Spur pinion wanted for the bend drive of a robot's wrist, 120 a year. z runs along its shaft.

It meshes with a wheel of 79 teeth, module 2, 20°, whose teeth lie from z = 83 to 96, at a centre distance of 125. The shaft has a Ø20 shoulder at z = 83 and a press seat ground to Ø17.026 up to z = 100, with a key 5 × 5 × 14 centred on 91.5. There is an M8 thread in the shaft's end.

Another wheel turns just below, up to z = 81. The cover begins at z = 100, and so does the 0.5 shim under the outer bearing. The room round the axis is Ø108.

Peak torque is 39 N m at 2,130 rpm, reversing, in grease. The pinion goes on when the shaft already stands in its inner bearing; the outer one follows. It must come off again in service. Neither step may send force through a bearing.

The centre distance leaves 125 − 79 = 46 teeth, so the pinion is Ø96 over its tips and 13 wide, like its wheel. At peak the teeth carry 39 / 0.046 = 850 N, or 850 / (13 × 2 × 0.4) ≈ 82 MPa at the root. Wear on the flanks matters more, with reversing load at 2,130 rpm. The pinion is therefore hobbed from 16MnCr5 and case-hardened. Its flanks are then ground to ISO grade 6, and its bore to Ø17 for the press fit.

The key is 14 long and the teeth only 13 wide, so a Ø30 boss adds 3 mm. The hub then covers the whole key and still ends 1 mm short of the bearing's shim.

A screw in the shaft's end draws the pinion on against the shoulder. To take it off, two M6 threads on Ø56 hold a puller that pushes on the shaft's own end. They lie a quarter turn from the keyway and are masked during hardening.

The model, in FreeCAD:

```python
"""Bend side pinion."""

import math
import FreeCAD as App
import Part
from FreeCAD import Vector

LEAD_IN = 0.5
HEADROOM = 9  # every cut starts this far above its face


def polar(radius, angle, z):
    return Vector(radius * math.cos(math.radians(angle)), radius * math.sin(math.radians(angle)), z)


def ring(diameter, count, start, z):
    return [polar(diameter / 2, start + 360 * k / count, z) for k in range(count)]


def involute(r, base):
    a = math.acos(min(base / r, 1))
    return math.degrees(math.tan(a) - a)


def gear_outline(module, teeth, z):
    """Involute teeth of 20 degrees, the first on +X, a little longer than the blank."""
    pitch = module * teeth / 2
    base, root, tip = pitch * math.cos(math.radians(20)), pitch - 1.25 * module, pitch + 1.1 * module
    flank = []
    for r in (root, pitch, tip):
        half = 90 / teeth - math.degrees(BACKLASH * module / 2 / pitch) + involute(pitch, base) - involute(r, base)
        flank.append((r, half))
    teeth_points = []
    for k in range(teeth):
        rising, falling = ([polar(r, 360 * k / teeth + side * a, z) for r, a in flank] for side in (-1, 1))
        teeth_points.append((rising, falling[::-1]))
    edges = []
    for (rising, falling), (following, _) in zip(teeth_points, teeth_points[1:] + teeth_points[:1]):
        edges += [
            Part.Arc(*rising).toShape(),
            Part.LineSegment(rising[-1], falling[0]).toShape(),
            Part.Arc(*falling).toShape(),
            Part.LineSegment(falling[-1], following[0]).toShape(),
        ]
    return Part.Face(Part.Wire(edges))


BACKLASH = 0.03  # of the module, off each gear's teeth
key_width, key_hub = 5, 2.3  # DIN 6885
module, teeth, z0, z1 = 2, 46, 83, 96
blank_size = module * (teeth + 2)
hub, bore, end = 30, 17, 99

# Toothed rim, topped to the size of the blank
blank = Part.makeCylinder(blank_size / 2, z1 - z0 + 2, Vector(0, 0, z0 - 1))
piece = gear_outline(module, teeth, z0).extrude(Vector(0, 0, z1 - z0)).common(blank)

# Hub and bore
piece = piece.fuse(Part.makeCylinder(hub / 2, end - z1, Vector(0, 0, z1))).removeSplitter()
piece = piece.cut(Part.makeCylinder(bore / 2, end - z0 + 2, Vector(0, 0, z0 - 1)))

# Lead-ins at both ends of the bore and at the end of the hub
rims = []
for e in piece.Edges:
    c = e.CenterOfMass
    if math.hypot(c.x, c.y) < 0.01 and (abs(c.z - z0) < 0.01 or abs(c.z - end) < 0.01):
        rims.append(e)
piece = piece.makeChamfer(LEAD_IN, rims)

# Keyway
piece = piece.cut(Part.makeBox(bore / 2 + key_hub, key_width, end - z0 + 2, Vector(0, -key_width / 2, z0 - 1)))

# M6 threads, right through the rim
for point in ring(56, 2, 90, z0 - 1):
    piece = piece.cut(Part.makeCylinder(6 / 2, z1 - z0 + 1 + HEADROOM, point))

result = piece
Part.show(result)
```
